The motor leads of a welding robot's arm pass up through its waist joint. I need the fixed tube that keeps them out of the gear grease. Heights are from the floor of its recess in the iron base.

The recess is 70 mm across, with a 40 mm hole for the leads in its floor and three M4 threads on a 56 mm circle. The reducer's face closes over it at 9 mm, and from there up the parts around the tube leave a 44 mm hole. A lip seal for a 40 mm shaft, fixed in the turning casting, runs on the tube from 107 to 114 mm. The casting's top floor is milled to 119 mm on one side of the tube and left as cast at 122 mm on the other, and the mouth must stand above both. An acetal cap with a 34 mm spigot, 14 mm long, is pressed into the mouth.

The joint turns 340° at up to 225°/s. The tube carries no load beyond the leads' rubbing and twisting. 300 a year.

The seal decides the most here: it wants a smooth, round 40 mm land that is square to the base. I turn flange and tube from one piece of C45 in the first chucking. Then I plunge-grind the land to Ra 0.2 to 0.8 µm, true to the flange's underside, since the spiral that turning leaves can carry grease past the lip. A welded flange could pull the land out of true.

The outside is 40 mm from the flange up to the mouth's lead-in, which leaves 2 mm all round inside the 44 mm hole. The bore is 34 mm for the cap, so the wall is 3 mm. Both ends of the bore are chamfered by 1 mm, so the leads meet no sharp edge and the cap starts easily.

The flange is 69.9 mm across, for 0.1 mm of play in its recess, and 4 mm thick. With M4 heads on top it reaches 8 mm, 1 mm under the reducer. Gear grease gets down past the tube into the recess, so the flange is set in flange sealant; otherwise the grease would creep under it to the leads. The mouth ends at 124 mm, 5 mm above the casting's milled floor and 2 mm above the side left as cast.

The casting comes down over the mouth with the seal in place, so the mouth's outer edge is a smooth lead-in of 20°, from 40 mm down to 37 mm over the top 4.1 mm. DIN 3760 asks for 37 mm there; a plain 0.8 mm chamfer at 45° would stop at 38.4 mm, 1.4 mm too wide, and could cut the lip. The lead-in starts at 119.9 mm, 5.9 mm above the seal. I polish it after the grinding, so that no burr or ridge meets the lip. The cap goes in once the casting is down, and seats on the 0.5 mm of rim between the lead-in and the bore's chamfer.

The model, in CadQuery:

```python
"""Cable tube. z = 0 is the underside of the iron base; the floor of the recess is at z = 206."""

import cadquery as cq

RUNNING_PLAY = 0.1
CLEARANCE = {3: 3.4, 4: 4.5, 5: 5.5, 6: 6.6, 8: 9, 10: 11, 12: 13.5, 16: 18}
TUBE_D, TUBE_BORE, TUBE_FOOT, TUBE_TOP = 40, 34, 206, 330

MOUTH_D, MOUTH_H = 37, 4.1  # the lip seal comes down over the mouth, on a polished lead-in of 20 degrees (DIN 3760)

FLANGE_D, FLANGE_H = 70 - RUNNING_PLAY, 4
FLANGE_EDGE, BORE_EDGE = 0.8, 1

# outside and bore as (radius, z)
outside = [
    (FLANGE_D / 2 - FLANGE_EDGE, TUBE_FOOT),
    (FLANGE_D / 2, TUBE_FOOT + FLANGE_EDGE),
    (FLANGE_D / 2, TUBE_FOOT + FLANGE_H),
    (TUBE_D / 2, TUBE_FOOT + FLANGE_H),
    (TUBE_D / 2, TUBE_TOP - MOUTH_H),
    (MOUTH_D / 2, TUBE_TOP),
]
inside = [
    (TUBE_BORE / 2 + BORE_EDGE, TUBE_FOOT),
    (TUBE_BORE / 2, TUBE_FOOT + BORE_EDGE),
    (TUBE_BORE / 2, TUBE_TOP - BORE_EDGE),
    (TUBE_BORE / 2 + BORE_EDGE, TUBE_TOP),
]

tube = (
    cq.Workplane("XZ")
    .polyline(outside + inside[::-1])
    .close()
    .revolve(360, (0, 0, 0), (0, 1, 0))
)

screw_holes = (
    cq.Workplane("XY", origin=(0, 0, TUBE_FOOT))
    .polarArray(56 / 2, 90, 360, 3)
    .circle(CLEARANCE[4] / 2)
    .extrude(FLANGE_H)
)

result = tube.cut(screw_holes)
```
